Design the bracket that holds a rope's anchor out from each lower corner of a hanging tool platform. Four a year.

Datum: the corner post's axis and the underside of the platform's frame, x pointing out along the diagonal. An M8x50 screw goes up on that axis through 20 of frame and into the post, which is tapped 23 deep. The frame also has an M6 thread at x = −19.8, y = −19.8. Its corner ends at x = 21. A tool plate lies under the frame and ends at x = −35.4.

The anchor is a swivel on an upright shoulder screw, 10 in diameter, at x = 56. It stands on your part's upper side, level with the datum. The shoulder is 30 long, and the swivel takes 20 of it. The screw must not tilt in its hole.

The rope pulls with up to 490 N, upward and to either side.

The shoulder leaves 10 for this part, so it is a flat plate of 10 mm aluminium, laser-cut and bolted under the frame.

An upward pull presses the plate against the frame's corner, which leaves a lever of 35. That makes 17 N m on a section about 33 wide, or 31 MPa.

A sideways pull turns the plate about its M8 screw with 490 × 56 = 27 N m. An M6 screw 28 away stops that with about 1 kN of shear.

The anchor's hole is reamed to 10, so the shoulder fits closely and the plate takes the tilting moment. The tip leaves 8 of metal round it. On the inside the outline bends round the M6 screw and stops about 2 short of the tool plate. The M8 screw still enters the post by 20.

CAD program (CadQuery, mm):

```python
"""Anchor ear. z = 0 is its underside, 10 below the datum."""

import math
import cadquery as cq

CLEAR = {3: 3.4, 4: 4.5, 5: 5.5, 6: 6.6, 8: 9, 10: 11}


def sin(degrees):
    return math.sin(math.radians(degrees))


def cos(degrees):
    return math.cos(math.radians(degrees))


EAR_T, EAR_AT, BAR_AT = 10, 56, 28  # from a corner post, x outward
EAR_SCREW = (BAR_AT * cos(135), -BAR_AT * sin(135))
ANCHOR_D = 10

result = (
    cq.Workplane("XY")
    .polyline([(EAR_AT + 13, -13), (EAR_AT + 13, 13), (-10, 16), (-35, -19), (-18, -36), (0, -20)])
    .close()
    .extrude(EAR_T)
    .edges("|Z")
    .fillet(6)
    .faces(">Z")
    .workplane(origin=(0, 0, EAR_T))
    .pushPoints([(0, 0)])
    .hole(CLEAR[8])
    .pushPoints([EAR_SCREW])
    .hole(CLEAR[6])
    .pushPoints([(EAR_AT, 0)])
    .hole(ANCHOR_D)
)
```
